- Base of a robot's panning camera head: the bearing housing stands on it, the worm drive hangs below.
- Datum: the pan axis; x forward, y to the right.
- Held by four posts with M6 threads at (±66, ±84).
- Above: a housing with a 130 mm flange, a 48 mm spigot 4 mm long, and four M6 screws on a 115 mm circle, at 45°. The neck's cap is held by M5 screws from above at (±30, ±95).
- Below: a worm bracket on M4 screws at (48.6, −12), (48.6, 14) and (28.1, −40.5); a ring encoder on M3 screws at (−23, ±20).
- The wheel's shaft passes through on the axis.
- Head: 8 kg at 3 g, with its tilt axis 183 mm above the plate; pan torque up to 4.5 N m.
- The cap leaves 190 × 220 mm.
- Dry; 40 a year.

Everything that must line up with the pan axis meets in this plate, so its holes matter more than its outline. The outline, 148 × 208 mm with 20 mm corners, is laser cut from 8 mm 6061-T6. The 48 mm seat and all the holes are then milled in one set-up, which puts the threads for the worm's bracket and the encoder true to the shaft. The bracket's own 4.5 mm holes leave 0.25 mm of play each way round the M4 screws, and the worm's backlash is set within it on fitting.

The plate is flat on both sides. The housing's 4 mm spigot fills half the depth of the bore and centres it without a step to machine.

Eight millimetres give the M6 threads eight turns, and the smaller threads more. The housing, cap, bracket and encoder all screw straight into the plate, so the drive can be built on the bench without nuts. Only the four post holes are plain, at 6.6 mm.

The load is modest: 8 × 9.81 × 3 = 235 N, spread over four posts. Sideways, taken at the tilt axis, it also tips the plate with 235 × 0.183 = 43 N m, which the posts, 132 mm apart, take as 163 N each, up on one side and down on the other. Even if the plate's narrowest section, across the bore, took all of that, it would see 43 000 / ((148 − 48) × 8² / 6) = 40 MPa, where 6061-T6 yields at 240.

The model, in build123d:

```python
"""Head plate. Drawn from below: z = 0 is the face that carries the drive."""

from math import atan2, cos, degrees, radians, sin
from build123d import *

CLEAR = {3: 3.4, 4: 4.5, 5: 5.5, 6: 6.6, 8: 9}
MAST_SCREWS = (250, 168)
CAP_SCREWS = (60, 190)
MODULE = 1
TEETH = 50
WORM_D = 16
LEAD_ANGLE = degrees(atan2(MODULE, WORM_D))
WHEEL_D = MODULE * TEETH / cos(radians(LEAD_ANGLE))
WORM_U = (WHEEL_D + WORM_D) / 2 + 0.05
BRACKET_SCREWS = [(WORM_U + 15.5, -12), (WORM_U + 15.5, 14), (WORM_U - 5, -40.5)]
ENCODER_SCREWS = [(-23, 20), (-23, -20)]
HEAD_POSTS = (132, MAST_SCREWS[1])
HEAD_PLATE = (148, 208, 20)
HEAD_PLATE_T = 8
PAN_PCD = 115
PAN_PILOT = 48
HIGH = (Align.CENTER, Align.CENTER, Align.MAX)


def grid(dx, dy, nx=2, ny=2):
    return [((i - (nx - 1) / 2) * dx, (j - (ny - 1) / 2) * dy) for i in range(nx) for j in range(ny)]


def circle(pcd, count, start=45):
    return [(pcd / 2 * cos(radians(start + k * 360 / count)), pcd / 2 * sin(radians(start + k * 360 / count))) for k in range(count)]


def above(points, z=0, at=Location()):
    return [at * Pos(x, y, z) for x, y in points]


def drill(places, d, depth):
    """Plain holes, each down the -Z of its place."""
    with Locations(*places):
        Cylinder(d / 2, depth, align=HIGH, mode=Mode.SUBTRACT)


with BuildPart() as plate:
    with BuildSketch():
        RectangleRounded(*HEAD_PLATE)
        Circle(PAN_PILOT / 2, mode=Mode.SUBTRACT)
    extrude(amount=-HEAD_PLATE_T)
    drill(above(grid(*HEAD_POSTS)), CLEAR[6], HEAD_PLATE_T)
    for places, thread in ((circle(PAN_PCD, 4), 6), (grid(*CAP_SCREWS), 5), (BRACKET_SCREWS, 4), (ENCODER_SCREWS, 3)):
        drill(above(places), thread, HEAD_PLATE_T)

result = plate.part
```
